This is the inner half of a toy cat's lower front leg. It closes the leg round a knee link and keeps the wheel's motor in place. Measure x up the shin from the wheel's axis, y across it and z from the seam, positive outward.

- The outer half's seam outline is 32 mm wide and runs from x = −16 to 32.
- The knee link is 13 mm thick, with an eye of 21 mm at x = 24.5. Its face has holes of 3.7 mm there and 3.3 mm at x = 18.3, both 1.5 mm deep.
- The motor's carrier ends at the seam in two spigots, 3.8 × 0.8 mm, at y = ±10.1. They take 2.3 mm screws, 8 mm long, from your side.
- The motor's end boss, 6.1 mm across, ends at z = 2.7 and must not back out.
- Two 1 mm leads pass from motor to knee.

The knee may be forced with 0.85 N·m, shared with the outer half. Make 100,000 a year.

Forcing the knee is what loads this half. Over the 6.2 mm between the link's holes, 0.85 N·m makes 137 N, or 69 N for each half. Two pegs, 3.6 and 3.2 mm thick, reach 1.5 mm into the link. The thinner one bends at about 18 MPa, which ABS stands. The link lies in an opening 6.6 mm deep, 0.1 mm more than its half thickness.

The rest is a moulded ABS shell, 11 mm deep with 2.5 mm walls, drawn straight off the seam. Two posts, joined to the flanks, take the screws. Their heads sit 2.8 mm below the seam, and recesses 1 mm deep receive the carrier's spigots, so 1.8 mm of plastic is clamped.

A third post, 5.4 mm across, rises past the seam to z = 2.7 and backs the motor's end boss, so the motor needs no screws of its own. It is cored out at 3 mm to keep its wall thin. The leads pass through the open room beside it.

The part in CadQuery (millimetres):

```python
"""Front shin inner."""

import math
import cadquery as cq


def tan(degrees):
    return math.tan(math.radians(degrees))


SEAM, TRACK, LINK_AT = 50.5, 163, 24.5
# x, y0, y1, z0, z1, above, below, mid
SHIN = [(-16, -16, 16, -11, 12, 3, 2.6, 0), (4, -16, 16, -11, 12, 3, 2.6, 0),
        (14, -15.5, 15.5, -11, 12, 2.8, 2.8, 0), (32, -14, 14, -10.5, 10.5, 3.2, 3.2, 0)]
SHIN_TIP = 10
WALL, PLAY = 2.5, 0.15  # play: a side, in running fits
POST = 7.8
WELL = 5.0
CLEAR = 2.6
SEAT = 2.8
SPIGOT, SPIGOT_H = 3.8, 0.8
LINK_R, LINK_HALF, LINK_WALL = 10.5, 6.5, 1.5
MOUTH = LINK_HALF + 0.25  # half the thigh's opening for the link; the shin's is PLAY less
LINK_PEG, LINK_KEY, LINK_KEY_AT = 3.6, 3.2, 6.2  # pegs of the shin
SHIN_SCREW_Y = 10.1
END_PLAY = 0.2
FLANGE_Z, FLANGE_T = -END_PLAY, 1.6  # the motor mount's outer face
MOTOR_BODY = 25
MOTOR_TABS = 3


def arch(x, y0, y1, mid, high, power, lean, steps=12):
    """Evenly spaced points over half a section, from y1 to y0, and their spacing. power: 2 an ellipse, 5 nearly square."""
    y, half, fine = (y0 + y1) / 2, (y1 - y0) / 2, []
    for k in range(401):
        c = math.cos(k * math.pi / 400)
        rise = math.sin(k * math.pi / 400) ** (2 / power) if 0 < k < 400 else 0
        across = (half - lean * rise) * math.copysign(abs(c) ** (2 / power), c)
        fine.append((x, y + across, mid + rise * high))
    run = [0]
    for a, b in zip(fine, fine[1:]):
        run.append(run[-1] + math.dist(a, b))
    points = [cq.Vector(*fine[0])]
    for k in range(1, steps):
        s = run[-1] * k / steps
        i = sum(r <= s for r in run) - 1
        a, b = cq.Vector(*fine[i]), cq.Vector(*fine[i + 1])
        points.append(a + (b - a) * ((s - run[i]) / (run[i + 1] - run[i])))
    return points + [cq.Vector(*fine[-1])], run[-1] / steps


def section(row, slope, steps=12):
    """The outline of a row: the half below its widest line, drafted by slope."""
    x, y0, y1, z0, z1, above, below, mid = row
    high = z0 - mid
    lean = min(slope * abs(high), 0.3 * (y1 - y0))
    points, pace = arch(x, y0, y1, mid, high, below, lean, steps)
    ways = [cq.Vector(0, -lean, way * high).normalized() * pace for way in (1, -1)]
    return cq.Wire.assembleEdges([
        cq.Edge.makeSpline(points, tangents=ways, parameters=list(range(steps + 1)), scale=False),
        cq.Edge.makeLine(points[-1], points[0]),
    ])


def rounded(row, depth):
    """Rows that close an end over depth: a barrel about z that narrows at its tip for draft."""
    x, y0, y1, z0, z1, above, below, mid = row
    y, out = (y0 + y1) / 2, []
    for f in (0.12, 0.2, 0.3, 0.4, 0.5, 0.6, 0.7, 0.8, 0.87, 0.93, 0.97, 0.99, 1):
        sag = 1 - math.sqrt(1 - f ** 2)
        fz = 1 - (1 - f) ** 3 * 1.2
        out.append((x + depth * sag, y + (y0 - y) * f, y + (y1 - y) * f,
                    mid + (z0 - mid) * fz, mid + (z1 - mid) * fz, above, below, mid))
    return out


def eased(rows, count):
    """So many rows at even steps, on curves that pass through the given ones and never overshoot them."""
    steps = [math.hypot(b[0] - a[0], max(abs(v - u) for u, v in zip(a[1:5], b[1:5]))) for a, b in zip(rows, rows[1:])]
    rates = [[(v - u) / h for u, v in zip(a, b)] for a, b, h in zip(rows, rows[1:], steps)]
    slopes = [rates[0], *([2 * p * q / (p + q) if p * q > 0 else 0 for p, q in zip(a, b)] for a, b in zip(rates, rates[1:])), rates[-1]]
    out = []
    for i in range(count):
        s, k = i * sum(steps) / (count - 1), 0
        while k < len(steps) - 1 and s > steps[k]:
            s, k = s - steps[k], k + 1
        t, h = s / steps[k], steps[k]
        out.append(tuple((1 + 2 * t) * (1 - t) ** 2 * a + t * (1 - t) ** 2 * h * p + t * t * (3 - 2 * t) * b + t * t * (t - 1) * h * q
                         for a, b, p, q in zip(rows[k], rows[k + 1], slopes[k], slopes[k + 1])))
    return out


def body(rows, start, end, wall=0.0, count=20):
    """A smooth solid along x through the rows; with a wall, the room inside it, which runs past the seam."""
    if wall:
        near = [(rows[max(k - 1, 0)], rows[min(k + 1, len(rows) - 1)]) for k in range(len(rows))]
        rows = [(r[0], *(r[i] + wall * math.hypot(1, (b[i] - a[i]) / (b[0] - a[0])) * (1 if i % 2 else -1) for i in range(1, 5)), *r[5:])
                for r, (a, b) in zip(rows, near)]
    for way, depth in ((1, start), (-1, end)):
        first, *rest = rows[::way]
        first = (first[0] + way * wall, *first[1:])
        rows = (rounded(first, way * max(depth - wall, 1)) + rest)[::way]
    rows = [(*r[:7], r[7] + (0.5 if wall else 0)) for r in eased(rows, count)]
    near = [(rows[max(k - 1, 0)], rows[min(k + 1, count - 1)]) for k in range(count)]
    steep = [min(math.hypot(1, max(abs(b[1] - a[1]), abs(b[2] - a[2])) / (b[0] - a[0])), 4) for a, b in near]
    loft = cq.Solid.makeLoft([section(r, tan(1.5) * s) for r, s in zip(rows, steep)])
    return cq.Workplane(obj=loft)


def pin(d, root, tip, at=(0, 0), draft=0.6):
    """A boss or a core pin, d across at its tip and wider toward its root."""
    turn = math.radians(40)
    base = cq.Plane((*at, root), (math.cos(turn), math.sin(turn), 0), (0, 0, tip - root))
    height = abs(tip - root)
    if draft:
        form = cq.Solid.makeCone(d / 2 + height * tan(draft), d / 2, height)
    else:
        form = cq.Solid.makeCylinder(d / 2, height)
    return cq.Workplane(obj=form.moved(cq.Location(base)))


def block(x0, x1, y0, y1, root, tip, draft=0.75):
    grow = 2 * abs(tip - root) * tan(draft)
    return (
        cq.Workplane("XY", origin=((x0 + x1) / 2, (y0 + y1) / 2, root))
        .rect(x1 - x0 + grow, y1 - y0 + grow)
        .workplane(offset=tip - root)
        .rect(x1 - x0, y1 - y0)
        .loft(ruled=True)
    )


def web(d, a, b, root, tip, draft=0.6):
    """A boss at a that is joined to the wall beyond b, or a slot from a to b."""
    length = math.dist(a, b)
    angle = math.degrees(math.atan2(b[1] - a[1], b[0] - a[0]))
    wide = d + 2 * abs(tip - root) * tan(draft)
    return (
        cq.Workplane("XY", origin=((a[0] + b[0]) / 2, (a[1] + b[1]) / 2, root))
        .slot2D(length + wide, wide, angle)
        .workplane(offset=tip - root)
        .slot2D(length + d, d, angle)
        .loft(ruled=True)
    )


screws = [(0, SHIN_SCREW_Y), (0, -SHIN_SCREW_Y)]
eye, key = (LINK_AT, 0), (LINK_AT - LINK_KEY_AT, 0)

# the room inside, less the screw posts and the pads under the link's pegs
room = body(SHIN, SHIN[0][2], SHIN_TIP, WALL)
for at in screws:
    room = room.cut(web(POST, at, (0, 2 * at[1]), -15, 1))
for d, a, b in ((7, eye, (LINK_AT + 15, 0)), (4.4, key, eye)):
    room = room.cut(web(d, a, b, -25, -(MOUTH - 0.5)))

# The opening for the knee link
depth = MOUTH - PLAY
mouth = block(LINK_AT, 60, -30, 30, 1, -depth, 3).union(pin(2 * LINK_R + 1, 1, -depth, eye, 1))

# A shin half with its mouth, and the two pegs that lock the knee link
shell = body(SHIN, SHIN[0][2], SHIN_TIP).cut(room).cut(mouth)
for d, at in ((LINK_PEG, eye), (LINK_KEY, key)):
    shell = shell.union(pin(d, -8, -(LINK_HALF - LINK_WALL), at, 0))

# What is cored in the half that takes a screw's head
for at in screws:
    shell = (
        shell.cut(pin(WELL, -15, -SEAT, at))
        .cut(pin(CLEAR, 0, -(SEAT + 1), at, 0))
        .cut(pin(SPIGOT + 0.1, 1, -(SPIGOT_H + 0.2), at, 0))
    )

# this post holds the motor in its mount
wheel_z = TRACK / 2 - SEAM
motor_end = wheel_z + FLANGE_Z - FLANGE_T - MOTOR_BODY - MOTOR_TABS / 2
shell = shell.union(pin(5.4, -10, motor_end)).cut(pin(3, motor_end + 1, -8.5))

result = shell
```
